A humanoid's arm lifts sideways by up to 120 degrees under control, and a hard stop must catch it within a few degrees beyond that if control fails. With the arm hanging and its roll axis as datum, the arm's outer side plate has its face 19.25 mm outward, and two M2.5 screws pass through it 4 mm below the axis, 24 mm apart fore and aft; the servo inside is 33.5 mm wide and its top is 13.75 mm up. The shoulder's yoke, which stays still, offers a flat 26.5 mm inboard of the axis, between cheeks 49.6 mm apart, whose normal rises outward by 30 degrees. The servo can drive the arm into the stop with 6.4 N m, and six stops a year serve both arms.

I put the stop on top of the arm as a small ear that swings over into the yoke's flat. Its tip is 17.5 mm outward and 25.5 mm up, so it touches at about 123.5 degrees. The outer corner is only 25.7 mm from the axis and sweeps past the flat.

At contact the lever is about 16 mm, so stall torque presses with 6.4 / 0.016 = 400 N. A free-standing ear would bend. This one reaches over the servo with a 0.3 mm gap, gives a little, and then rests on the metal case.

Sintered PA12 allows the wedge shape and doesn't mark the yoke. A 3.5 mm tab shares the side plate's two screws. The ear is 32 mm wide, well inside the cheeks, and symmetrical fore and aft, so one part fits both arms.

The part in build123d (millimetres):

```python
"""Shoulder stop."""

from functools import cache
from build123d import *

ADD = Mode.ADD
CUT = Mode.SUBTRACT
X, Y, Z = Vector(1, 0, 0), Vector(0, 1, 0), Vector(0, 0, 1)
CLEAR = {2.5: 2.9, 3: 3.4, 4: 4.5}
HEAD_ROOM = {2.5: 5.2, 3: 6.4, 4: 8}
SEAM = 0.5
SERVO_WIDTH = 33.5
SERVO_DEPTH = 44
SERVO_NOSE = 13.75
HORN_PROUD = 2.6
SERVO_SPAN = SERVO_DEPTH + 2 * HORN_PROUD
SERVO_ROWS = (-4, -36)
SERVO_GAUGE = 24
ARM_SHEET = 2.5
EAR_TIP, EAR_HALF, EAR_TAB = (17.5, 25.5), 16, 3.5


def axes(origin, z, y):
    """A place with the given z and y directions."""
    return Location(Plane(origin, x_dir=Vector(y).cross(Vector(z)), z_dir=z))


def within(place, pattern):
    return [place * p for p in pattern]


SERVO_SIDE = {s: [axes((s * SERVO_WIDTH / 2, y, -SERVO_SPAN / 2 + k * SERVO_GAUGE / 2), s * X, Y) for y in SERVO_ROWS for k in (-1, 1)] for s in (-1, 1)}
ROLL_SERVO = axes((0, -SERVO_SPAN / 2, 0), -Y, Z)


def outline(points, plane=Plane.XY, radius=0):
    """A flat figure through corners (u, v) or (u, v, radius)."""
    face = Face(Wire.make_polygon([(p[0], p[1], 0) for p in points]))
    for p in points:
        if r := p[2] if len(p) > 2 else radius:
            face = face.fillet_2d(r, [min(face.vertices(), key=lambda v: (Vector(v) - Vector(p[0], p[1])).length)])
    return plane * face


def along_y(points, y0, y1, mode=ADD, radius=0):
    """Extrudes a figure in (x, z) from y0 to y1."""
    extrude(outline(points, Plane.XZ.offset(-y0), radius), y1 - y0, dir=Y, mode=mode)


def bosses(places, d, z0, z1, mode=ADD):
    with Locations(*within_z(places, (z0 + z1) / 2)):
        Cylinder(d / 2, abs(z1 - z0), mode=mode)


def within_z(places, z):
    return [p * Pos(0, 0, z) for p in places]


def holes(places, d, z0, z1):
    bosses(places, d, z0, z1, CUT)


def screw_holes(places, d, seat, room=0):
    """Clearance holes through a seat, with room for the heads above it."""
    holes(places, CLEAR[d], -SEAM, seat + SEAM)
    if room:
        holes(places, HEAD_ROOM[d], seat, seat + room)


@cache
def make_shoulder_stop():
    """The ear on top of the upper arm; it meets the yoke just past the end of the roll."""
    face, top = SERVO_WIDTH / 2 + ARM_SHEET, SERVO_NOSE + 0.3
    with BuildPart() as stop:
        along_y([(face, -8), (face + EAR_TAB, -8), (face + EAR_TAB, 12), EAR_TIP, (3, top + 1), (3, top), (face, top)], -EAR_HALF, EAR_HALF)
        screw_holes(within_z(within(ROLL_SERVO, SERVO_SIDE[1][:2]), ARM_SHEET), 2.5, EAR_TAB)
    return stop.part


result = make_shoulder_stop()
```
